A ball launcher's hand controller has four rotary controls in a row, for feed, sweep and two wheel speeds. Each needs something to turn it by, readable at a glance during play.

- Datum: the panel's outer face, z = 0.
- Shaft: 6 mm, ending at z = 13.5, with a flat 1.5 mm from the axis from z = 3.5 up. At mid-travel the flat faces right, and the mark must point away from the player.
- Round the shaft, a nut 11.6 mm across its corners reaches z = 2, and a 7 mm threaded bush z = 2.5. Both should be hidden.
- Shafts stand 28 mm apart; fingers need at least 5 mm between neighbours.
- Turns through 300°, with sweaty hands; must not scrape the panel.
- Pushed on by hand at assembly, without screw or glue.
- 80,000 a year.

Spacing sets the diameter: 21 mm leaves 7 mm between neighbours. Twelve shallow scallops, 0.6 mm deep, keep wet fingers from slipping.

The knob is 15 mm high and hollow, with a 2 mm top. Its skirt hides the nut and ends 0.5 mm above the panel, because the shaft's tip meets the top from inside and fixes the height. A central stem, 9 mm across, starts 2 mm above the bush.

The stem's D-shaped bore is 6.1 mm for the 6 mm shaft. Its flat, 1.5 mm from the axis, carries the turning. A tapered entry, 7 mm wide, centres the shaft before the press begins.

ABS hasn't the spring to hold by a plain squeeze. A 5.9 mm bore stretches the closed stem by 0.1 / 5.9 = 1.7%, where ABS bears less than 1% for years without cracking, and it takes about 300 N to push on, some three times what a thumb gives. So two pointed ribs, 0.15 mm high, run along the bore's innermost 4 mm, 120° to either side of the flat: they crush by 0.1 mm, press the shaft against the flat, and go on at about 50 N. They slope at their start, so that the shaft's edge doesn't shave them off. At 80,000 a year the knob is moulded, and the stem and skirt draw from a plain two-part tool. The mark is a groove in the top, 1.2 mm wide and 0.5 mm deep, set 90° from the flat; it can't rub off as print would. But the knob is black, and a bare groove shows too faintly for a glance: after moulding it is filled with white paint, which lies below the reach of the fingers, and the top is wiped clean.

CAD program (CadQuery, mm):

```python
"""Dial knob. Origin on the axis at the skirt's rim, 0.5 mm above the panel; the flat faces +x, and the mark points to +y, away from the player."""

import math
import cadquery as cq

RIB = 2
DRAFT = 1
DIAL_D = 21
DIAL_H = 15
POT_SHAFT_D = 6
POT_SHAFT_FLAT = 1.5
CRUSH_RIB_L = 4


def tan(degrees):
    return math.tan(math.radians(degrees))


def post(d, height, angle, z=0):
    """A drafted round boss or core pin on the axis: d across at its foot at z, widening upwards, or narrowing if the angle is negative."""
    cone = cq.Solid.makeCone(d / 2, d / 2 + height * tan(angle), height)
    return cq.Workplane(obj=cone).translate((0, 0, z))


def d_section(workplane, d, flat):
    """A round shaft's section with one flat, that far from the axis."""
    y = math.sqrt((d / 2) ** 2 - flat**2)
    return workplane.moveTo(flat, y).threePointArc((-d / 2, 0), (flat, -y)).close()


# they press the shaft against the flat
rib_r = POT_SHAFT_D / 2 - 0.1
rib_z = DIAL_H - RIB - CRUSH_RIB_L
crush_rib = (
    cq.Workplane("XY", origin=(0, 0, rib_z))
    .polyline([(rib_r, 0), (rib_r + 0.5, -0.5), (rib_r + 0.5, 0.5)])
    .close()
    .extrude(CRUSH_RIB_L + 0.5)  # rooted in the top
    .cut(post(POT_SHAFT_D + 0.2, 0.4, -30, rib_z))  # lead-in
)

knob = post(DIAL_D, DIAL_H, -2)
scallop = post(2 * 2.9, DIAL_H, 2).translate((DIAL_D / 2 + 2.3, 0, 0))
for i in range(12):
    knob = knob.cut(scallop.rotate((0, 0, 0), (0, 0, 1), 15 + 30 * i))

knob = (
    knob.cut(post(DIAL_D - 4.4, DIAL_H - RIB, -2))
    .union(post(POT_SHAFT_D + 3, DIAL_H - 5, DRAFT, 4))
    .cut(post(POT_SHAFT_D + 1, 3.2, -9, 4))
)

# clears the 6 mm D-shaft; the ribs grip it
shaft = d_section(
    cq.Workplane("XY", origin=(0, 0, 4)), POT_SHAFT_D + 0.1, POT_SHAFT_FLAT
).extrude(DIAL_H - RIB - 4)
knob = knob.cut(shaft)

for angle in (120, 240):
    knob = knob.union(crush_rib.rotate((0, 0, 0), (0, 0, 1), angle))

# pointer, filled with white paint
pointer = cq.Workplane("XY", origin=(0, DIAL_D / 4, DIAL_H - 0.5)).box(
    1.2, DIAL_D / 3, 0.5, centered=(True, True, False)
)

result = knob.cut(pointer)
```
